On a satellite's roof, two small marks 133 mm apart let the hall crew sight across the body when they level it. Each stands square on the flat outer skin, over an M4 thread that begins 0.5 mm below the surface and is 9 mm deep, with the roof's edge 17.5 mm away and the nearest instrument 25 mm away. Two sun sensors, 24 mm high, stand between the marks, in the line of sight. The mark must be easy to see from the side at a distance of a few metres, and it stays on in flight, through launch and vacuum. Twenty-four a year.

A mark that is seen from any side should be round, so I turn it from 6061 bar, with its own M4 stud in the same piece. No loose screw is needed.

The base is 14 mm across and 8 mm high. It gives a flat shoulder that stands the post square on the skin, and a grip for the fingers. Above it the post tapers to 6 mm at a height of 30 mm, so the eye has a narrow top to aim at and a broad foot to find. The sun sensors set the height: a post of 22 mm would be 2 mm lower than they are, and they would block the sight from one top to the other. At 30 mm the tops stand 6 mm above the sensors, and hide less than the lowest 12 degrees of the nearer one's view.

The stud is 8 mm long. Its first 1.5 mm under the shoulder is relieved to 3 mm, so the thread can't hold the shoulder off the skin; the remaining 6.5 mm engages the roof's thread. White paint makes the post visible, and adhesive locks the thread.

The model, in FreeCAD:

```python
"""Sighting post."""

import FreeCAD as App
import Part
from FreeCAD import Vector

POST_D, POST_H = 14, 30  # the tops are sighted over two sun sensors, 24 high


def half_section(*points):
    """Half the section of a round piece, from (radius, z) or (radius, z, chamfer)."""
    outline = []
    for k, (r, z, *cut) in enumerate(points):
        here = Vector(r, 0, z)
        if cut:
            for step in (-1, 1):
                side_r, side_z = points[(k + step) % len(points)][:2]
                direction = Vector(side_r, 0, side_z) - here
                direction.normalize()
                outline.append(here + direction * cut[0])
        else:
            outline.append(here)
    return Part.Face(Part.makePolygon(outline + outline[:1]))


def make_sighting_post():
    section = half_section((0, -8), (2, -8, 0.4), (2, -1.5), (1.5, -1.5), (1.5, 0), (POST_D / 2, 0), (POST_D / 2, 8), (3, POST_H), (0, POST_H))
    return section.revolve(Vector(0, 0, 0), Vector(0, 0, 1), 360)


result = make_sighting_post()
Part.show(result)
```
